A fixed shaft crosses a drone's ball rack and carries two rocking gates. The rack's side walls stand 310 mm apart inside and are 3 mm thick; an M4 x 10 screw comes through each into the shaft's end. The gates turn on plastic hubs, centred 78 mm to each side of the middle, and collars with set screws keep them in place. Hubs and collars are slid on from the ends.

With the nose 30 degrees down, each full lane makes its gate press on the shaft with about 92 N. Any bow lets the shut gates creep open, so keep it under 2 mm at the gates. 200 a year.

Stiffness decides this part, not strength. The side walls are thin, so I count the ends as free to tilt. Two loads of 92 N, each 77 mm from a wall, bow a 10 mm aluminium rod by about 1.6 mm at the gates. Stiffness goes with the fourth power of the diameter, so an 8 mm rod would bow 3.9 mm and fail.

Steel would be stiffer but almost three times as heavy. Drawn 7075 rod of 10 mm meets the limit at about 70 g.

It stays one plain diameter from end to end, because hubs and collars must slide on and the collars are then fixed where they are needed. The rod is sawn to 310 mm, so the walls seat on its ends and it also holds them apart. Each end is tapped M4, 11 mm deep; the screws use 7 mm.

The model, in CadQuery:

```python
"""Gate shaft."""

import cadquery as cq

SIDE_X = 155
GATE_SHAFT = 10

ROD_TAP = 11
outer = GATE_SHAFT
length = 2 * SIDE_X
thread = 4
depth = ROD_TAP

result = (
    cq.Workplane("XY")
    .circle(outer / 2)
    .extrude(length)
    .faces("<Z")
    .workplane()
    .hole(thread, depth)
    .faces(">Z")
    .workplane()
    .hole(thread, depth)
)
```
